- Laboratory staff lift this cover off to change the lamps of a bench spectrophotometer, without tools. They must never face a lit lamp.
- Datum: axis of a quarter-turn receptacle, at the top face of its bracket; x right, y forward, z up, in mm. It takes a 5 mm stud with a 17 mm wing and a 14 mm cross pin; under the stud's head lies a wave washer 10 mm wide, 2 mm high when fastened. The stud must stay with the cover.
- Lamp switch: plunger at (21.7, −9), held down at z −6 while the lamps may burn; free, it stands at z −4.
- Case: rim at z −74, with two pockets 29.4 wide, y −56.8 to −52.3, centred x −108 and −11, down to z −90.5.
- Inside: lamp shield up to z −17; a light baffle at y 43, x −161 to −25, up to z 42.5.
- Room: x −172 to 44.5, y −60 to 91, widening to 46.5 and 92 at the top, z up to 80. Mains inlet's frame: x above 34, y below −19, up to z −48.
- 33 m³/h of warm air leaves here, towards the rear. A cut-out trips at 75 °C.
- 1,500 a year.

Safety comes first: the lamps may burn only with the cover in place. A rib 6 mm wide and 2.2 mm thick reaches down from the roof and holds the switch's plunger in. Lifting the cover releases it, with no software involved. The rib alone is not enough: with the cover off, a fingertip on a bare plunger can light the lamps. So the designer of the switch's bracket is asked for a fixed cap over the plunger, its top at z 0 and its sides closed down to the switch, with a slot 7.5 × 4 mm, long in x and centred on the plunger. The need is met only once the bracket has this cap, and no instrument may go out without it. The rib passes through the slot with at least 0.75 mm to spare all round, but a finger cannot reach the free plunger 4 mm below: ISO 13857 asks for 2 mm behind a slot up to 4 mm wide. A rib 9 mm wide would need a slot 10.5 mm long, which starts at x 16.4 and runs into the bracket's upright, whose face is at x 16.5. This one starts at x 17.9.

Two tabs, 29 mm wide and 14 mm long, drop into the case's pockets and hold the rear edge, so one fastener is enough. Its wing lies in a round recess about 20 mm wide, where two small blocks stop it at both ends of its quarter turn. The 5.4 mm hole passes the stud but not the cross pin, which keeps the stud captive.

The cover is injection moulded in PC-ABS V0, which stays stiffer than plain ABS at the cut-out's 75 °C. Walls are 3 mm. Thirteen grooves, 1.2 to 1.3 mm deep, run over the lower roof and leave about 1.7 mm.

Three vents about 42 × 13 mm open to the rear, outside the baffle. They give some 1,650 mm², so the air leaves at 0.0092 / 0.00165 = 5.6 m/s. That flow is to be tested.

The part in build123d (millimetres):

```python
"""Lamp cover, drawn from the instrument's origin: the brief's datum lies at (-56, 57, 167) here, with the same axes."""

from functools import cache
from build123d import *

ADD, CUT, KEEP = Mode.ADD, Mode.SUBTRACT, Mode.INTERSECT
WALL = 3
DRAFT = 1
EDGE_R = 2.5
HALF, CORNER_Y, FRONT_Y, PLINTH_IN = 227.5, 348, 381, 7.5
SEAM = 74
TOP = 215
CROWN_Y, CROWN_R, SLOPE = 118, 165, 22
WAVE = [(HALF, 37.5), (135, 36), (-25, 59), (-185, 83)]  # step between the two tiers, in plan
SHELF = [(-5, 162), (22, 166.5), (50, 179.5), (100, 195.5)]  # top of the rear tier, from the side
RIDGE_Y, RIDGE_Z, RIDGE_R, RIDGE_END = 133, 199.5, 19.5, 204
HOOD_Y = 147.5
COVER_X = -12.5
COVER_Z = 93
GROOVES = [-203 + 14.7 * k for k in range(13)]
VENTS = [(-210, -167.5, 208, 208), (-165, -122.5, 208, 207.5), (-120, -78, 207.5, 206)]  # from, to, top at each end
TABS, TAB_W = (-164, -67), 29
FASTENER, FASTENER_Z, WAVE_H = (GROOVES[10], 57), 170, 2  # WAVE_H: height of the stud's wave washer
INLET_X = 10
FRAME_W = 64
FRAME_TOP = 119
SHEET = 1.5
LATCH_BRACKET = (FASTENER[0] + 15, FASTENER[1], 0)
SWITCH_H = 78
SWITCH_T = 10.3
PLUNGER = (LATCH_BRACKET[0] + SHEET + SWITCH_T / 2, FASTENER[1] - 9, SEAM + SWITCH_H + 9)


def pull(sketch, amount, draft=0, mode=ADD, on=Plane.XY):
    """Extrudes a sketch from a plane; it narrows by the draft on its way."""
    solids = [Solid.extrude(face, (0, 0, amount)) for face in sketch.faces()]
    if draft:
        solids = [s.draft([f for f in s.faces() if abs(f.normal_at().Z) < 0.5], Plane.XY, draft if amount > 0 else -draft) for s in solids]
    add([on * s for s in solids], mode=mode)


def prism(points, z0, z1, draft=0, r=0, grow=0, mode=ADD, on=Plane.XY):
    with BuildSketch() as s:
        Polygon(*points, align=None)
        if grow:
            offset(amount=grow, kind=Kind.INTERSECTION)
        if r:
            fillet(s.vertices(), r)
    pull(s.sketch, z1 - z0, draft, mode, on.offset(z0))


def block(x0, x1, y0, y1, *args, **more):
    prism([(x0, y0), (x1, y0), (x1, y1), (x0, y1)], *args, **more)


def posts(places, d, z0, z1, draft=0, mode=ADD, on=Plane.XY):
    with BuildSketch() as s:
        with Locations(*places):
            Circle(d / 2)
    pull(s.sketch, z1 - z0, draft, mode, on.offset(z0))


def holes(places, d, z0, z1, draft=0, on=Plane.XY):
    posts(places, d, z0, z1, draft, CUT, on)


SIDE, REAR = Plane.YZ, Plane.XZ  # sketches in (y, z) run along +x, those in (x, z) along -y


@cache
def main_plan(d):
    with BuildSketch() as s:
        with BuildLine():
            step = Line(*WAVE[:2])
            for point in WAVE[2:]:
                step = TangentArc(step @ 1, point, tangent=step % 1)
            step = Line(step @ 1, step @ 1 + (step % 1) * ((-HALF - WAVE[-1][0]) / (step % 1).X))
            Line(step @ 1, (-HALF, CORNER_Y))
            ThreePointArc((-HALF, CORNER_Y), (0, FRONT_Y), (HALF, CORNER_Y))
            Line((HALF, CORNER_Y), WAVE[0])
        make_face()
        if d:
            offset(amount=-d, kind=Kind.INTERSECTION)
    return s.sketch


@cache
def plinth_plan(d):
    with BuildSketch() as s:
        add(main_plan(PLINTH_IN + d))
        with Locations((0, d)):
            Rectangle(2 * (HALF - PLINTH_IN - d), 150, align=(Align.CENTER, Align.MIN))
    return s.sketch


@cache
def roof(d):
    """All that lies under the crown and the slope."""
    centre = (CROWN_Y, TOP - CROWN_R)
    with BuildPart() as p:
        with BuildSketch(SIDE):
            with BuildLine():
                crown = CenterArc(centre, CROWN_R - d, 90 - SLOPE, 75)
                slope = PolarLine(crown @ 0, 260, -SLOPE)
                Polyline(slope @ 1, ((slope @ 1).X, 0), ((crown @ 1).X, 0), crown @ 1)
            make_face()
        extrude(amount=300, both=True)
    return p.part


@cache
def upper_tier(d, drop):
    with BuildPart() as p:
        pull(main_plan(d), 150, DRAFT, on=Plane.XY.offset(SEAM))
        add(roof(drop), mode=KEEP)
        if not d:
            fillet([e for e in p.edges() if e.bounding_box().min.Z > SEAM + 1], EDGE_R)
    return p.part


@cache
def shelf_line():
    with BuildLine() as line:
        hollow = ThreePointArc(*SHELF[:3])
        TangentArc(SHELF[2], SHELF[3], tangent=hollow % 1)
    return line.wire()


@cache
def lower_tier(d):
    with BuildSketch() as side:
        with BuildLine():
            add(shelf_line())
            Polyline(SHELF[3], (SHELF[3][0], 0), (SHELF[0][0], 0), SHELF[0])
        make_face()
        if d:
            offset(amount=-d, kind=Kind.INTERSECTION)
    with BuildPart() as p:
        pull(plinth_plan(d), 150, DRAFT, on=Plane.XY.offset(SEAM))
        pull(side.sketch, 600, mode=KEEP, on=SIDE.offset(-300))
        if not d:
            fillet([e for e in p.edges() if e.bounding_box().min.Z > SEAM + 1 and e.center().Y < 90], EDGE_R)
    return p.part


@cache
def ridge(d):
    end, crest = RIDGE_END - 1.8 * d, RIDGE_Z + RIDGE_R
    with BuildPart() as p:
        posts([(RIDGE_Y, RIDGE_Z)], 2 * (RIDGE_R - d), -HALF, HALF, on=SIDE)
        prism([(-end - 15, crest - 10), (-end - 15, RIDGE_Z + 3), (end + 15, RIDGE_Z + 3), (end + 15, crest - 10), (end - 3, crest + 2), (3 - end, crest + 2)], 0, -200, mode=KEEP, on=REAR)
    return p.part


@cache
def cover_room():
    with BuildPart() as p:
        block(-300, COVER_X, -80, HOOD_Y - 1.3, COVER_Z, 330, -DRAFT)
        block(INLET_X - FRAME_W / 2 - 2, 0, -90, 20, SEAM, FRAME_TOP + 1, DRAFT, mode=CUT)
    return p.part


@cache
def cover_form(d):
    with BuildPart() as p:
        add(lower_tier(d))
        if not d:
            path = SIDE * (Pos(Y=0.7) * shelf_line())
            with BuildSketch(Plane(path @ 0, (1, 0, 0), path % 0)):
                with Locations(*[(x, 0) for x in GROOVES]):
                    Circle(1.9)
            sweep(path=path, mode=CUT)
        add([upper_tier(d, d), ridge(d)])
        holes([FASTENER], 20 + 2 * d, 190, FASTENER_Z - d, DRAFT)
    return p.part


def vents(mode=CUT):
    for x0, x1, z0, z1 in VENTS:
        prism([(x0, z0 - 13), (x1, z1 - 13), (x1, z1), (x0, z0)], -90.5 + max(x0 + 140, 0) / 5, 90, -0.6, mode=mode, on=REAR)


with BuildPart() as p:
    add(cover_form(0))
    add(cover_room(), mode=KEEP)
    add(cover_form(WALL), mode=CUT)
    vents()
    for left, right in zip(VENTS, VENTS[1:]):
        block(left[1], right[0], 84 - (left[1] + 170) / 16, 96, 210, 193, 0.6, grow=-0.3)
    for x in TABS:
        block(x - TAB_W / 2, x + TAB_W / 2, 0.6, WALL + 0.2, COVER_Z, SEAM + 5, DRAFT)
    holes([FASTENER], 5.4, FASTENER_Z - WALL, FASTENER_Z)  # the cross pin cannot pass, so the stud is captive
    block(-3, 3, -1.1, 1.1, 15.5, 0, 0.6, on=Plane(PLUNGER))  # presses the interlock switch through the slot in its cap
    for stop in ((-3.6, -1.2, 6, 10.5), (-10.5, -6, 1.2, 3.6)):  # stop the wing both ways
        block(*stop, 0, WAVE_H + 5, 0.6, on=Plane((*FASTENER, FASTENER_Z)))

result = p.part
```
